A plate rack has a rigid back; at the front its thin sheet roof needs one support. This part is that support. Datum: the rack's centreline y = 0 and the top of its foot block z = 0.
- Foot block below: a hole for an M3 screw from underneath, at y = 57.5 mm; 6 mm of the screw stands out at the top.
- Roof above: underside at z = 542.7 mm, an M3 clearance hole on the same axis.
- Robot fingers pass beside it, out to y = 52 mm.
- Load: 50 N downward, if someone leans a hand on the roof.
- Wiped with alcohol.
- 320 a year.

Length and threads follow from foot and roof; the diameter is mine to choose. A 6 mm rod leaves 1.5 mm of wall round an M3 thread and stays 2.5 mm clear of the fingers.

Buckling decides whether 6 mm is enough. With both ends taken as hinged, the rod carries π² × 69,000 × 63.6 / 542.7² = 147 N, three times the hand's 50 N.

So it is drawn 6061-T6 bar, sawn and faced to 542.7 mm, with an M3 thread 8 mm deep in each end, then anodised. The outside needs no machining.

The model, in OpenSCAD:

```openscad
// Hotel stay: the plate rack's front support. Its own axis is x = y = 0 here,
// and z = 0 lies 28.58 mm below the top of the foot block.

$fn = 96;

PITCH = 0.5;  // M3
DOCK_T = 9.53;
SHELVES = 15;
SHELF_Z = 55;
SHELF_PITCH = 34.5;
SHELF_T = 1.21;
ROOF_Z = SHELF_Z + SHELVES * SHELF_PITCH;
FOOT_T = 19.05;
STAY_D = 6;
eps = 0.01;

// A hole down from z = 0.
module bore(d, depth) {
    translate([0, 0, -depth])
        cylinder(d = d, h = depth + eps);
}

// A blind thread, with the tap drill's run-out under it.
module tapped(d, depth) {
    bore(d, depth);
    bore(d - PITCH, depth + 2 * PITCH);
}

FOOT_TOP = DOCK_T + FOOT_T;
z0 = FOOT_TOP;
z1 = ROOF_Z - SHELF_T;
thread = 3;
depth = 8;

difference() {
    translate([0, 0, z0])
        cylinder(d = STAY_D, h = z1 - z0);

    translate([0, 0, z1])
        tapped(thread, depth);
    translate([0, 0, z0])
        rotate([180, 0, 0])
            tapped(thread, depth);
}
```
